Technicians use this lever to draw a drive tray into its bay against 50 N, push it out again, at least 4 mm each way with 20 N of hand, and then carry it; 500,000 are needed a year. From the axis of its 2.5 mm pin, the bay's lip begins 6.8 mm to the left and reaches from 3 mm ahead to 1 mm behind; plastic lugs fill 9.8 mm above and below mid-height, and neighbouring trays leave 13.75 mm; a catch 3.6 mm high begins 74.5 mm to the right with its holding face 1.2 mm ahead; the frame offers a stop face 1 mm ahead; and a spring leg presses forward 12 mm right and 10.4 mm ahead. The lever swings 65 degrees, may stand 15 mm ahead of the axis, must let cooling air through, and when shut withstands a 50 N pull.

The nose reaches 9.5 mm from the pin and the tip 79 mm, and nose and hand share the 50 N of seating load, so the hand gives 50 × 9.5 / (79 + 9.5) = 5.4 N before friction. Each of the two cheeks has a nose behind the lip, and one heel as high as the lever stands in front of it; the heel pushes the tray out by nearly 4.9 mm.

Air needs a mouth 45.9 × 21.6 mm, which leaves two slim bars. Ribs behind them bring the stress to about 50 MPa with 20 N at the tip. Moulded plastic would be near yield, so the lever is hot-chamber die-cast zinc, then painted. The pad beside the pivot is hollow, with two vents; the spring's leg lies on the bar between them.

A square barb near the tip overlaps the catch by 1.5 mm, and a ramp behind it pushes the catch aside on closing. Two pads at the ribs' far ends stop on the frame and leave 0.6 mm at the catch, so that it can drop in.

The model, in FreeCAD:

```python
"""Lever, drawn shut: x runs to the right, y to the back, z up from mid-height. The pin's axis is at x = -48, y = -2."""

import math

import FreeCAD as App
import Part
from FreeCAD import Vector

WIDTH, HEIGHT = 109, 27.5
MID = HEIGHT / 2  # half the tray's height; z = 0 is at mid-height
CAST_DRAFT = 2
PLAY = 0.2
FRONT = -13.8
CHAMFER_Y = -8.6
PIVOT_X = -48
PIVOT_Y = -2
PIN_D = 2.5
LUG_OUT = 9.8
KNUCKLE_X = -38
WALL = 1.2
GRILLE_Y = -3
RECESS_HALF = 12.6
CHEEK_R, CHEEK_IN, LEVER_HALF = 4, LUG_OUT + 0.1, MID - 0.2
PAD_FRONT, PAD_FLOOR, PAD_BACK, BAR_FRONT, BAR_BACK = -14.4, -12.4, -7.9, -10.6, -7.1
MOUTH_LEFT, MOUTH_RIGHT, MOUTH_HALF = -24.6, 21.5, 10.8
PAD_VENT_X, PAD_VENT_W, PAD_VENT_H, PAD_BAR = -36.4, 8.3, 14.6, 3
HEEL, TIP, TIP_ROOT = (-53.5, -9.4), (31, FRONT), (23.1, BAR_BACK)
CAM = [(-56.1, PIVOT_Y + CHEEK_R, 1), (-57.6, -1, 0.3), (-54, -1, 2), (-51.9, -4.2, 5), (-51.5, -7.3, 1)]
LEVER_PLAN = [HEEL, (-47.3, PAD_FRONT, 0.6), (-29.3, PAD_FRONT, 0.6), (MOUTH_LEFT, BAR_FRONT), (MOUTH_RIGHT, BAR_FRONT), (26.5, FRONT, 0.6),
              (*TIP, 0.3), (*TIP_ROOT, 2), (-28.5, BAR_BACK), (-28.5, PAD_BACK), (PIVOT_X + CHEEK_R + 0.1, PAD_BACK),
              (PIVOT_X + CHEEK_R, PIVOT_Y + CHEEK_R, CHEEK_R), *CAM]
LEVER_SECTION = [(PAD_FRONT, LEVER_HALF + PAD_FRONT - CHAMFER_Y), (CHAMFER_Y, LEVER_HALF), (PIVOT_Y + CHEEK_R, LEVER_HALF - 0.15)]
PAD_HOLLOW = [(-50.6, BAR_BACK), (-50.5, -9), (-46.6, PAD_FLOOR), (-30, PAD_FLOOR), (-26.6, -9.6), (-26.5, BAR_BACK)]
RIB_Y, RIB_OUT, STOP_PAD = GRILLE_Y - 0.4, RECESS_HALF - 0.4, 4
HOOK_X, HOOK_T, HOOK_H, BARB, BARB_Y, HOOK_END = 23.8, 2.4, 4, 1.8, -2.6, 1.4
BARB_X = HOOK_X + HOOK_T + BARB


def outline(corners, z):
    """A closed wire at height z, from its corners, each (x, y) or (x, y, radius)."""
    points = [Vector(c[0], c[1], z) for c in corners]
    joints = []
    for i, corner in enumerate(corners):
        point = points[i]
        if len(corner) == 2:
            joints.append([point])
            continue
        radius = corner[2]
        before = (points[i - 1] - point).normalize()
        after = (points[(i + 1) % len(points)] - point).normalize()
        half_angle = before.getAngle(after) / 2
        setback = radius / math.tan(half_angle)
        middle = (before + after).normalize() * (radius / math.sin(half_angle) - radius)
        joints.append([point + before * setback, point + middle, point + after * setback])

    edges = []
    for previous, joint in zip(joints[-1:] + joints[:-1], joints):
        edges.append(Part.LineSegment(previous[-1], joint[0]).toShape())
        if len(joint) == 3:
            edges.append(Part.Arc(*joint).toShape())
    return Part.Wire(edges)


def plate(corners, half):
    """A plate from z = -half to half, from its corners, each (x, y) or (x, y, radius)."""
    return Part.Face(outline(corners, -half)).extrude(Vector(0, 0, 2 * half))


def both_sides(half):
    """A bar along x that is symmetric about z = 0, from the upper corners (y, z) of its section."""
    section = half + [(y, -z) for y, z in reversed(half)]
    points = [Vector(-WIDTH, y, z) for y, z in section]
    return Part.Face(Part.makePolygon(points + points[:1])).extrude(Vector(2 * WIDTH, 0, 0))


def drafted_block(left, right, low, high, front, back, taper):
    """A block from y = front to back that narrows toward the back; its x and z limits are those at the front."""
    inset = (back - front) * math.tan(math.radians(taper))
    return Part.makeWedge(
        left, front, low, low + inset, left + inset,
        right, back, high, high - inset, right - inset,
    )


def drafted_opening(x, width, height, radius, front, back):
    """The core of an opening with round corners, centred on x, that narrows from y = front to back."""
    wires = []
    for y in (front, back):
        inset = (y - front) * math.tan(math.radians(CAST_DRAFT))
        w, h, r = width / 2 - inset, height / 2 - inset, radius - inset
        wires.append(outline([(x - w, -h, r), (x + w, -h, r), (x + w, h, r), (x - w, h, r)], y))
    # Drawn along z, then turned to run along y
    return Part.makeLoft(wires, True, True).rotated(Vector(0, 0, 0), Vector(1, 0, 0), -90)


def edges_at(body, points):
    """The edge of the body that is nearest to each point."""
    return [min(body.Edges, key=lambda e: e.distToShape(Part.Vertex(*p))[0]) for p in points]


def pad_hollow():
    """The hollow behind the lever's pad"""
    return plate(PAD_HOLLOW, MID).common(
        both_sides([(PAD_FLOOR, 7.5), (-10, CHEEK_IN - 0.2), (BAR_BACK, CHEEK_IN - 0.1)])
    )


lever = plate(LEVER_PLAN, MID).common(both_sides(LEVER_SECTION))

# Room between the two cheeks
lever = lever.cut(drafted_block(-WIDTH, KNUCKLE_X, -CHEEK_IN, CHEEK_IN, PAD_BACK, PAD_BACK + MID, -CAST_DRAFT))

# Hollow pad with two vents; the spring's leg lies on the bar between them
vent_step = (PAD_VENT_W + PAD_BAR) / 2
lever = lever.cut(pad_hollow())
for x in (PAD_VENT_X - vent_step, PAD_VENT_X + vent_step):
    lever = lever.cut(drafted_opening(x, PAD_VENT_W, PAD_VENT_H, 0.8, PAD_FRONT, CHAMFER_Y))

# Mouth for air and fingers
lever = lever.cut(
    drafted_opening(
        (MOUTH_LEFT + MOUTH_RIGHT) / 2, MOUTH_RIGHT - MOUTH_LEFT - PLAY, 2 * MOUTH_HALF, 1.5, BAR_FRONT, BAR_BACK
    )
)

# Ribs from the cheeks along the bars; only the pads at their far ends stop on the frame
rib_z = (MOUTH_HALF + RIB_OUT) / 2
for left, back in ((PIVOT_X, RIB_Y), (MOUTH_RIGHT - STOP_PAD, GRILLE_Y)):
    ribs = [
        drafted_block(left, MOUTH_RIGHT, low, high, PAD_BACK, back, CAST_DRAFT)
        for low, high in ((-RIB_OUT, -MOUTH_HALF), (MOUTH_HALF, RIB_OUT))
    ]
    lever = lever.multiFuse(ribs).removeSplitter()
lever = lever.makeFillet(WALL, edges_at(lever, [(PIVOT_X + CHEEK_R, RIB_Y, side * rib_z) for side in (-1, 1)]))
lever = lever.makeFillet(
    0.3,
    edges_at(lever, [(x, y, z) for x, y in ((0, BAR_BACK), (KNUCKLE_X, PAD_BACK)) for z in (-RIB_OUT, RIB_OUT)]),
)

# Hook: a square barb with a ramp behind it
hook = plate([(HOOK_X - 0.2, BAR_FRONT), (HOOK_X + HOOK_T, BAR_FRONT), (HOOK_X + HOOK_T, BARB_Y), (BARB_X, BARB_Y),
              (BARB_X, BARB_Y + 0.6), (BARB_X - HOOK_T, HOOK_END), (HOOK_X, HOOK_END, 0.5)], HOOK_H)
hook = hook.common(drafted_block(0, WIDTH, -HOOK_H / 2, HOOK_H / 2, BAR_FRONT, HOOK_END, 1))
lever = lever.fuse(hook)

lever = lever.cut(Part.makeCylinder(PIN_D / 2, HEIGHT, Vector(PIVOT_X, PIVOT_Y, -MID)))

result = lever.removeSplitter()
Part.show(result)
```
